A 60 mm servo motor under a closed cover loses up to 35 W, and this part must lead that heat up into an aluminium plate 15 mm above the motor's flat top. Measured back from the motor's front flange, the top is flat for 76 mm, but only 38 mm wide behind the flange, and the gearbox ahead of the flange is level with it; the plate has M5 threads on the centreline at 22 and 62 mm, and a soft silicone pad, 3.5 mm thick and squeezed to 3, goes between this part and the motor. A 9 mm cable crosses the centreline 4 mm ahead of the flange, at 40° to the crosswise direction and further back on the right as seen from the flange, and 5.5 mm cables run lengthwise 25.5 mm to either side; the yearly need is 240.

With 15 mm of room and a pad squeezed to 3 mm, the bar is 12 mm thick. That is a stock size of 6061-T6 flat bar, so the piece is only sawn, drilled and counterbored.

It is 40 mm wide, just over the motor's flat, and leaves 2.7 mm to the cables on either side. The length on the centreline is 67 mm, and the bar stops half a millimetre short of the flat's end.

The front end is mitred at 40°, parallel to the crossing cable and about 5 mm clear of it. A square end would have to stop further back to clear the cable and would lose contact area.

The metal itself hardly resists the heat: 35 W through 12 mm of aluminium over this area costs about 1 K. The screw heads are sunk 5.5 mm, half a millimetre below the face, so the pad lies flat over them.

The model, in CadQuery:

```python
"""Heat bridge. Its face on the plate is z = 0, and the pad lies underneath.
y runs toward the motor's rear, and y = 0 is 42 mm behind the motor's front flange."""

import math
import cadquery as cq

CAP = {3: (5.5, 2.5, 0.5, 3.4, 6.5), 4: (7, 3, 0.7, 4.5, 8), 5: (8.5, 4, 0.8, 5.5, 10), 6: (10, 5, 1, 6.6, 11), 8: (13, 6, 1.25, 9, 15)}
CLEAR = {d: row[3] for d, row in CAP.items()}
CBORE = {d: row[4] for d, row in CAP.items()}
BRIDGE_W = 40
BRIDGE_T = 12
BRIDGE_L = 67
BRIDGE_SINK = 5.5
BRIDGE_SCREWS = (-20, 20)
SLANT = 40


def bridge_outline(width):
    mitre = width / 2 * math.tan(math.radians(SLANT))
    return (
        cq.Workplane("XY")
        .polyline([(-width / 2, -BRIDGE_L / 2 - mitre), (width / 2, mitre - BRIDGE_L / 2), (width / 2, BRIDGE_L / 2), (-width / 2, BRIDGE_L / 2)])
        .close()
    )


bridge = (
    bridge_outline(BRIDGE_W)
    .extrude(-BRIDGE_T)
    .faces("<Z")
    .workplane(origin=(0, 0, 0))
    .pushPoints([(0, y) for y in BRIDGE_SCREWS])
    .cboreHole(CLEAR[5], CBORE[5], BRIDGE_SINK)
)

result = bridge
```
